A gear motor steers a drive wheel through a 120-tooth, module 2 spur gear, 22 mm wide, and this is the driving gear, at 140 mm centre distance and a 6:1 ratio. Measured upward from the large gear's lower face, the motor's 20 mm shaft comes down from above and ends at 25 mm, with a 6 mm key, 28 mm long, between 29 and 57 mm, and the motor's own spigot begins at 62 mm inside an 80 mm hole. Peak torque is 40 N m in both directions, the wheel swings slowly through 180°, and a dozen gears a year are enough.

The ratio and centre distance give 20 teeth of module 2. The shaft ends above the large gear, so the teeth can't sit on it. I hang them below a hub, 34 mm in diameter and 37 mm long, that reaches up and grips the shaft over 35 mm.

The toothed part is 24 mm wide, 1 mm past the large gear on each side, so small height errors don't cost contact. At 40 N m the tooth force is 40 / 0.02 = 2 kN, about 140 MPa in bending at the root. Quenched and tempered 42CrMo4 takes that without case hardening.

The hub is just smaller than the 35 mm root circle, so the hob runs out freely over it. The 6 mm keyway is broached right through. An M6 set screw, 42 mm above the pinion's own lower face, stops the pinion sliding down the shaft. The surface is blackened.

CAD program (build123d, mm):

```python
"""Steering pinion. Its lower face lies on z = 0, which is 1 mm below the large gear's lower face."""

import math
from functools import cache, wraps
from build123d import *

MODULE = 2
PINION_TEETH = 20
BACKLASH = 0.15
PINION_W, PINION_HUB_D, PINION_HUB_H, PINION_SCREW_Z = 24, 34, 37, 42
STEER_SHAFT = 20
KEY_W = 6
KEYWAY_TO = 12.8
X, Y, Z = Vector(1, 0, 0), Vector(0, 1, 0), Vector(0, 0, 1)
SIDES = (-1, 1)
LOW = (Align.CENTER, Align.CENTER, Align.MIN)


def piece(make):
    """Builds a piece once, and labels it after its function."""

    @wraps(make)
    @cache
    def made():
        part = make()
        part.label = make.__name__.removeprefix("make_").replace("_", " ").capitalize()
        return part

    return made


def at(origin, x=X, z=Z):
    """The place whose own x and z point those ways."""
    return Plane(origin=Vector(origin), x_dir=x, z_dir=z).location


def on(origin, normal):
    """The place on a face: its own z is the face's normal."""
    return at(origin, Y if abs(normal.X) > 0.9 else X, normal)


def gear_outline(teeth):
    """Involute teeth of 20 degrees, the first centred on +x."""
    pitch, pressure = MODULE * teeth / 2, math.radians(20)
    base, tip, root = pitch * math.cos(pressure), pitch + MODULE, pitch - 1.25 * MODULE
    involute = lambda r: math.tan(math.acos(base / r)) - math.acos(base / r)
    half = lambda r: (math.pi * MODULE / 2 - BACKLASH) / (2 * pitch) + involute(pitch) - involute(max(r, base))
    polar = lambda r, a: Vector(r * math.cos(a), r * math.sin(a))
    foot, step, edges = max(root, base), 2 * math.pi / teeth, []
    for k in range(teeth):
        for side in SIDES:
            edges.append(Edge.make_three_point_arc(*(polar(r, k * step + side * half(r)) for r in (foot, pitch, tip))))
            if root < base:
                edges.append(Edge.make_line(*(polar(r, k * step + side * half(r)) for r in (root, foot))))
        edges.append(Edge.make_three_point_arc(*(polar(tip, k * step + side * half(tip)) for side in (-1, 0, 1))))
        edges.append(Edge.make_three_point_arc(*(polar(root, k * step + a) for a in (half(root), step / 2, step - half(root)))))
    return Face(Wire(edges))


@piece
def make_steering_pinion():
    with BuildPart() as pinion:
        with BuildSketch():
            add(gear_outline(PINION_TEETH))
        extrude(amount=PINION_W)
        Cylinder(PINION_HUB_D / 2, PINION_W + PINION_HUB_H, align=LOW)
        Hole(STEER_SHAFT / 2)
        Box(KEYWAY_TO, KEY_W, PINION_W + PINION_HUB_H, align=(Align.MIN, Align.CENTER, Align.MIN), mode=Mode.SUBTRACT)  # DIN 6885
        with Locations(on((0, PINION_HUB_D / 2, PINION_SCREW_Z), Y)):
            Hole(6 / 2, PINION_HUB_D / 2)  # M6; the set screw holds it along the shaft
    return pinion.part


result = make_steering_pinion()
```
